This beam closes the left side of a field robot's deck. It fits between the front and rear cross beams, which are 40 mm square and 900 mm apart face to face, with its top flush with theirs. Measured from its front end, angle brackets on the inboard face take two M6 screws at 22 mm and two at 878 mm, each pair 18 mm apart about mid-height; a 3 mm deck plate is held by M5 screws on the top's centreline at 235, 540 and 840 mm; and a stop-button housing hangs on the outboard face by M4 screws at 240 and 320 mm, at mid-height. All these screws can be reached from outside only. It bears 110 N from a battery, 110 mm from the front end, and a 200 N payload anywhere along it, in rain and mud. Ten are needed a year.

The neighbours set a 40 mm height and a 900 mm length, so stock square tube, sawn and drilled, does it. The material is 6063-T6 with a 2 mm wall, anodised against wet soil.

The payload at mid-span bends it by 200 × 900 / 4 = 45 N m, and the battery adds 6. Over a section modulus of 3,603 mm³ that is 14 MPa, or about an eighth more on average where a 7 mm hole weakens the section. Right at the hole's edge it is about three times as much, some 40 MPa, but 6063-T6 yields only at about 170 MPa. The payload bends the beam by about 0.6 mm. The wall could be thinner for strength, but it also has to hold the fasteners.

A 2 mm wall gives an M6 screw only two turns of thread, and no nut can be held inside. Every screw therefore gets a blind rivet nut, in a hole of 9 mm for M6, 7 mm for M5 and 6 mm for M4. Each hole has a 0.5 mm countersink, so the nut's head lies flush and bracket, plate and housing sit flat.

The part in build123d (millimetres):

```python
"""Left side beam. x points inboard, y to the rear and z up. y starts at the front cross beam's middle, so this beam's front end is at y = 20."""

from build123d import *

SIDES = (-1, 1)
LEAD_IN = 0.5
TUBE, WALL = 40, 2
DECK_W = 1200
LEG_SPAN = 940
BEARER_L = LEG_SPAN - TUBE
SIDE_BEAM_X, BEARER_X = (DECK_W - TUBE) / 2, 220
CLEAT_HOLE = 22
CLEAT_SCREWS = (-9, 9)
RIVET_NUTS = {3: (5, 8.5), 4: (6, 10), 5: (7, 12), 6: (9, 14)}  # hole, length
DECK_SCREWS_Y = {BEARER_X: (90, 560, 860), SIDE_BEAM_X: (255, 560, 860)}
P_CLIP_HX = 13.0  # for cable clips, which this beam lacks
DROP_Y = 232
EAR = 12
FOOT_SCREWS = 76
STATION, STATION_Y = (68, 92, 53), 300  # second stop button, outside on the left side beam, where it is seen and reached from the furrow
PLUG_Y = 275
PLUG_SCREWS = 19
UP = (Align.CENTER, Align.CENTER, Align.MIN)
X, Y, Z = Vector(1, 0, 0), Vector(0, 1, 0), Vector(0, 0, 1)


def facing(point, way):
    """A place whose z axis points that way."""
    return Plane(origin=point, z_dir=way).location


def square_tube(side):
    with BuildSketch(mode=Mode.PRIVATE) as section:
        RectangleRounded(side, side, WALL)
        Rectangle(side - 2 * WALL, side - 2 * WALL, mode=Mode.SUBTRACT)
    return section.sketch


def drill(points, way, d, depth):
    """Holes that start at the points and run that way."""
    with Locations(*[facing(p, way) for p in points]):
        Cylinder(d / 2, depth, align=UP, mode=Mode.SUBTRACT)


def seat(points, way, d, depth, lead=LEAD_IN):
    """Bores with a lead-in chamfer."""
    drill(points, way, d, depth)
    with Locations(*[facing(p, way) for p in points]):
        Cone(d / 2 + lead, d / 2, lead, align=UP, mode=Mode.SUBTRACT)


def rivet_nut_holes(points, way, d):
    seat(points, way, RIVET_NUTS[d][0], WALL)


def ear_holes(size):
    return [(0, s * (size[1] - EAR) / 2) for s in SIDES]


cleats = [1]
deck = DECK_SCREWS_Y[SIDE_BEAM_X]
foot = None
clips = ()
plug = False
station = True

with BuildPart() as beam:
    extrude(Plane.XZ.offset(-TUBE / 2) * square_tube(TUBE), BEARER_L, dir=Y)
    for side in cleats:
        rivet_nut_holes([(side * TUBE / 2, y, z) for y in (TUBE / 2 + CLEAT_HOLE, LEG_SPAN - TUBE / 2 - CLEAT_HOLE) for z in CLEAT_SCREWS], -side * X, 6)
    if deck:
        rivet_nut_holes([(0, y, TUBE / 2) for y in deck], -Z, 5)
    if foot:
        rivet_nut_holes([(0, foot + s * FOOT_SCREWS / 2, TUBE / 2) for s in SIDES], -Z, 6)
    if clips:
        rivet_nut_holes([(x, y + P_CLIP_HX, -TUBE / 2) for x, y in clips], Z, 5)
    if plug:
        rivet_nut_holes([(TUBE / 2, PLUG_Y + s * PLUG_SCREWS / 2, 0) for s in SIDES], -X, 3)
        rivet_nut_holes([(TUBE / 2, DROP_Y - P_CLIP_HX, 0)], -X, 5)
    if station:
        rivet_nut_holes([(-TUBE / 2, STATION_Y + y, 0) for _, y in ear_holes(STATION)], X, 4)

result = beam.part
```
